A belt housing on an actuator needs a rear closure that fitters can take off to change the belt, and that keeps a small bearing from creeping out. Taking the housing's rear rim and its lower shaft axis as datum, the rim is 34.6 mm wide and 66.6 mm tall with 1.5 mm walls, and has M2.5 threads 14.8 mm to each side at heights 0 and 32 mm. On the lower axis a 16 mm bearing eye, carried by an arm from above, stands out 3.5 mm and its 12 mm bearing 4.3 mm; at 32 mm height a turning 10 mm hub stands out 4.0 mm. Dust must stay out, the total length should grow by no more than 8 mm, and 5,000 are needed a year.

Two things stick out of the housing, so a flat plate would not close it. I make a shallow die-cast A380 cap, 5 mm deep, and raise it by 1 mm over the lower end, where the bearing is, and over the hub. It comes from the die to size: the screw holes are cored, and it is only tumbled and painted.

Inside, the floor over the bearing lies 4.6 mm from the rim, which leaves the bearing 0.3 mm before it is stopped. A 10.4 mm recess, 0.2 mm deeper, keeps the floor off the turning inner ring. The hub has 0.6 mm of room.

Two tapered 4 mm pegs drop into the housing's lower corners and locate the lid before the screws go in. The screw heads sit in side recesses on 2.5 mm of metal, below the outer face. The walls inside have 5° of draft, so the casting leaves the die easily.

The model, in build123d:

```python
"""Housing lid."""

import math
from build123d import *

MOTOR_RISE = 32
TAIL = (6, 12, 4)
HOUSING_X, LID_X, CASE_W, CASE_R = 174, 184.5, 35, 3
HOUSING_L = LID_X - HOUSING_X
CAST_DRAFT, CORE_DRAFT, CAST_R = 1, 3, 0.8
CAST_WALL = 1.5
BRACKET_D = 16
LID_L, LID_PAD, LID_WALL, LID_BOSS_D, LID_ROOM = 5, 1, 1.6, 16, 1.2
LID_PITCH = 29.6
LID_SEAT = 2.5
LID_HOLE_D = 2.9
RECESS_H, RECESS_IN = 7, 2.9
PEG_D, PEG_L, PEG_PITCH = 4, 3, 27.2
RIM_W = CASE_W - 2 * HOUSING_L * math.tan(math.radians(CAST_DRAFT))
LID_SCREWS = [(side * LID_PITCH / 2, rise) for rise in (0, MOTOR_RISE) for side in (-1, 1)]


def pair(pitch, rise=0):
    return [(-pitch / 2, rise), (pitch / 2, rise)]


def walls(piece):
    """The faces that run along z."""
    return [face for face in piece.faces() if abs(face.normal_at().Z) < 1e-6]


def case_outline(width):
    """The outline of housing and lid, round both axes."""
    with BuildSketch() as outline:
        with Locations((0, MOTOR_RISE / 2)):
            RectangleRounded(width, width + MOTOR_RISE, CASE_R - (CASE_W - width) / 2)
    return outline.sketch


sides = [*pair(CASE_W), *pair(CASE_W, MOTOR_RISE)]
recess_w = CASE_W - LID_PITCH + 2 * RECESS_IN
inside = Plane.XY.offset(LID_L - LID_WALL)
with BuildPart() as lid:
    extrude(case_outline(RIM_W), LID_L, taper=2)
    fillet(lid.edges().group_by(Axis.Z)[-1], 0.4)
    with BuildSketch(Plane.XY.offset(LID_L)):
        RectangleRounded(RIM_W - 1.4, RIM_W - 1.4, 2.2)
        with Locations((0, MOTOR_RISE)):
            Circle(LID_BOSS_D / 2)
    extrude(amount=LID_PAD, taper=5)
    with BuildPart(mode=Mode.SUBTRACT) as pocket:
        with BuildSketch() as mouth:
            with Locations((0, MOTOR_RISE / 2)):
                Rectangle(RIM_W - 2 * LID_WALL, RIM_W - 2 * LID_WALL + MOTOR_RISE)
            with Locations(*sides):
                Rectangle(recess_w + 2 * CAST_WALL, RECESS_H + 2 * CAST_WALL, mode=Mode.SUBTRACT)
            with Locations(*pair(PEG_PITCH, -PEG_PITCH / 2)):
                Rectangle(PEG_D + 0.6, PEG_D + 0.6, mode=Mode.SUBTRACT)
            fillet(mouth.vertices(), 1.6)
        extrude(amount=LID_L - LID_WALL)
        draft(walls(pocket), Plane.XY, 5)
        fillet(pocket.edges().group_by(Axis.Z)[-1], CAST_R)
    # Room for the bracket; its floor keeps the tail bearing in
    with BuildSketch(inside):
        with Locations((0, 3)):
            SlotCenterToCenter(6, BRACKET_D + 1.6, rotation=90)
        with Locations((0, MOTOR_RISE)):
            Circle(LID_BOSS_D / 2 - 2)
    extrude(amount=LID_ROOM, taper=10, mode=Mode.SUBTRACT)
    with BuildSketch(inside.offset(LID_ROOM)):
        Circle(TAIL[1] / 2 - 0.8)
    extrude(amount=0.2, taper=10, mode=Mode.SUBTRACT)
    with BuildSketch(Plane.XY.offset(LID_SEAT)), Locations(*sides):
        RectangleRounded(recess_w, RECESS_H - 0.3, 2)
    extrude(amount=LID_L, taper=-CORE_DRAFT, mode=Mode.SUBTRACT)
    with BuildSketch(), Locations(*LID_SCREWS):
        Circle(LID_HOLE_D / 2 - 0.1)
    extrude(amount=LID_SEAT, taper=-CORE_DRAFT, mode=Mode.SUBTRACT)
    # Two pegs locate the lid in the housing's lower corners
    with BuildSketch(), Locations(*pair(PEG_PITCH, -PEG_PITCH / 2)):
        Circle(PEG_D / 2)
    extrude(amount=-PEG_L, taper=5)

result = lid.part
```
